Between a drone's folding hinge and its motor mount runs this arm member. Measure x along the arm from the hinge's pivot.

At the inner end, the hinge's collar has a 28.1 mm bore from x 8 to 47, and an upright M3 bolt crosses it at x 31. At the outer end, the mount's collar has the same bore from x 174 to 213, with a level 3 mm spring pin across it at x 186. Both collars are pinched tight by a screw.

The rotor pulls up with 117 N at x 270, and its axis must stay parallel to the hinge's. Two 12 AWG leads and a signal pair run inside, past bolt and pin. The arm should be light and will get wet. Number needed: 1,200 a year.

The collars fix the outside at 28 mm, which leaves the wall and the material. The worst section is at the upright bolt, whose hole goes through the most heavily bent fibres. There the moment is 117 x 239 mm = 28 N m. A 1 mm wall less the 3.2 mm holes gives about 60 MPa, so there is a good margin in 7075-T6 even at the hole's edge. The tube weighs about 49 g.

The 26 mm bore leaves the leads 11.5 mm on either side of the bolt, and of the spring pin.

It is sawn to 204.5 mm, half a millimetre less than the distance between the collars' floors, so that it can't hold the mount off its place. Both cross holes are drilled in one jig, at right angles to each other, since they decide whether the rotor stands upright. The spring pin's hole is 3 mm, for a tight grip. Anodising finishes it.

The part in FreeCAD (millimetres):

```python
"""Outer tube. Here x starts at the tube's inner end, 8 mm out from the hinge's pivot; z is up."""

import FreeCAD as App
import Part
from FreeCAD import Vector

WHEELBASE = 1250
ROTOR_R = WHEELBASE / 2
PIVOT_R = 355
M3_CLEAR = 3.2
TUBE_D, TUBE_WALL = 28, 1
TUBE_SHORT = 0.5                                # room at a tube's outer end
OUTER_SEAT = 8
BOLT_AT = 31
MOUNT_SEAT = 57
DOWEL_AT = 84
DOWEL_D = 3
OUTER_L = ROTOR_R - MOUNT_SEAT - PIVOT_R - OUTER_SEAT - TUBE_SHORT


def tube(d, wall, length):
    stock = Part.makeCylinder(d / 2, length, Vector(0, 0, 0), Vector(1, 0, 0))
    bore = Part.makeCylinder(d / 2 - wall, length, Vector(0, 0, 0), Vector(1, 0, 0))
    return stock.cut(bore)


OUTER_BOLT_X, OUTER_DOWEL_X = BOLT_AT - OUTER_SEAT, ROTOR_R - DOWEL_AT - PIVOT_R - OUTER_SEAT

outer = tube(TUBE_D, TUBE_WALL, OUTER_L)
bolt_hole = Part.makeCylinder(M3_CLEAR / 2, 2 * TUBE_D, Vector(OUTER_BOLT_X, 0, -TUBE_D), Vector(0, 0, 1))
dowel_hole = Part.makeCylinder(DOWEL_D / 2, 2 * TUBE_D, Vector(OUTER_DOWEL_X, -TUBE_D, 0), Vector(0, 1, 0))
outer = outer.cut(bolt_hole).cut(dowel_hole)

result = outer
Part.show(result)
```
